Behind a camera lens's last glass, the end of its moving cell needs a dark cover that lets only the image light through. Distances are from the mounting flange's rear face, positive towards the subject.

- Held in the bayonet: internal thread M36 x 0.5 from -2.2 to 0 mm, a 36.2 mm relief to +1.3 mm, then a shoulder with a 34.4 mm bore. Behind the thread the bayonet's bore is 36.4 mm wide to -5.5 mm.
- The cell is 33.35 mm in diameter. Its rear end comes back to -4.7 mm and moves forward 4.6 mm; never touch it.
- Light is 28.2 mm wide at -1.6 mm and fills a 29 mm circle at -17.7 mm.
- The camera allows nothing beyond -8 mm.
- Fitted from behind, after the bayonet is on.
- Yearly need: 2,000.

A thin cup fits between cell and bayonet. It is turned from 6061 aluminium tube and anodised black against reflections.

Its front end stops on the bayonet's shoulder at +1.3 mm, and its 7.6 mm length brings the rear face to -6.3 mm, inside the camera's limit. The 33.8 mm bore leaves 0.22 mm all round the cell. With a 35.3 mm outside behind the thread, the wall there is 0.75 mm.

At the rear a square lip, 1.3 mm thick, closes in to 30 mm. The image light is about 28.4 mm wide at that point, so the lip hides the cell's end without cutting the picture. Its inner face starts at -5.0 mm, 0.3 mm behind the cell's rearmost position.

Two spanner notches, 1.5 mm wide and 0.8 mm deep, cross the lip from behind.

The model, in CadQuery:

```python
"""Baffle. z = 0 is its rear face, 6.3 mm behind the flange's rear face; z points towards the subject."""

import cadquery as cq

FRONT_D = 80
EDGE = 0.2
CELL_SEAT = 33.4
NOTCH_W, NOTCH_DEPTH = 1.5, 0.8
BAFFLE_THREAD = 36
BAFFLE_L = 7.6

# half section as (radius, z)
BAFFLE = [
    (35.3 / 2 - EDGE, 0),
    (35.3 / 2, EDGE),
    (35.3 / 2, 4.4),
    (BAFFLE_THREAD / 2, 4.4),
    (BAFFLE_THREAD / 2, BAFFLE_L),
    ((CELL_SEAT + 0.4) / 2, BAFFLE_L),
    ((CELL_SEAT + 0.4) / 2, 1.3),
    (30 / 2, 1.3),
    (30 / 2, 0),
]

body = cq.Workplane("XZ").polyline(BAFFLE).close().revolve(360, (0, 0, 0), (0, 1, 0))
notch = cq.Workplane("XY").box(FRONT_D, NOTCH_W, 2 * NOTCH_DEPTH)

result = body.cut(notch)
```
